Two long springs draw up the drop leg of a trailer jack. This piece holds their lower ends inside the leg, an 80 mm square tube with 4 mm walls, and spans it from wall to wall. Each spring ends in a closed hook of 2.3 mm wire with an 18.4 mm opening, and pulls upward with up to 150 N.

Measured from the leg's middle, the hooks sit 23.5 mm to either side. They must stay there, because a screw turns between the springs. The leg slides in another tube with only 1 mm of play a side, so nothing may stand out from its faces or work loose. Water and road salt reach the spot. The yearly need is 4,000.

A straight pin can be passed through one wall, both hooks and the other wall in a single push, so the anchor is an 8 mm round bar. It is 80 mm long, flush with the leg's faces, because the tube outside is only 1 mm away.

Two grooves, 3.15 mm wide and centred 23.5 mm from the middle, keep the 2.3 mm hooks in place. They leave a 5 mm neck. Each spring pulls 14.5 mm from the middle of the nearer wall, so the neck sees 150 N x 14.5 mm / 12.3 mm³ = 177 MPa, which cold-drawn bar stands.

One end is knurled over 5 mm to 8.04 mm, and grips in the 4 mm wall. The rest is plain and slides through. Both ends have 0.5 mm chamfers. Sawn bar of free-cutting steel 11SMnPb30 suits the grooving, and zinc plating slows the rust.

The model, in FreeCAD:

```python
"""Lower anchor. Lies along z, about its middle. One end is knurled, and grips in the leg's wall."""

import FreeCAD as App
import Part
from FreeCAD import Vector

LEG = 80
TIP_CHAMFER = 0.5
RETURN_XY = 23.5
ANCHOR = 8
ANCHOR_NECK = 5
ANCHOR_GROOVE = 3.15
KNURL_L = 5
KNURL_GRIP = 0.04


def ring(outside, bore, length):
    return Part.makeCylinder(outside / 2, length).cut(Part.makeCylinder(bore / 2, length))


shank = Part.makeCylinder(ANCHOR / 2, LEG - KNURL_L, Vector(0, 0, -LEG / 2))
knurl = Part.makeCylinder((ANCHOR + KNURL_GRIP) / 2, KNURL_L, Vector(0, 0, LEG / 2 - KNURL_L))
anchor = shank.fuse(knurl).removeSplitter()
tips = [e for e in anchor.Edges if abs(e.CenterOfMass.z) > LEG / 2 - 0.001]
anchor = anchor.makeChamfer(TIP_CHAMFER, tips)
for z in (-RETURN_XY, RETURN_XY):
    groove = ring(2 * ANCHOR, ANCHOR_NECK, ANCHOR_GROOVE)
    anchor = anchor.cut(groove.translated(Vector(0, 0, z - ANCHOR_GROOVE / 2)))

result = anchor
Part.show(result)
```
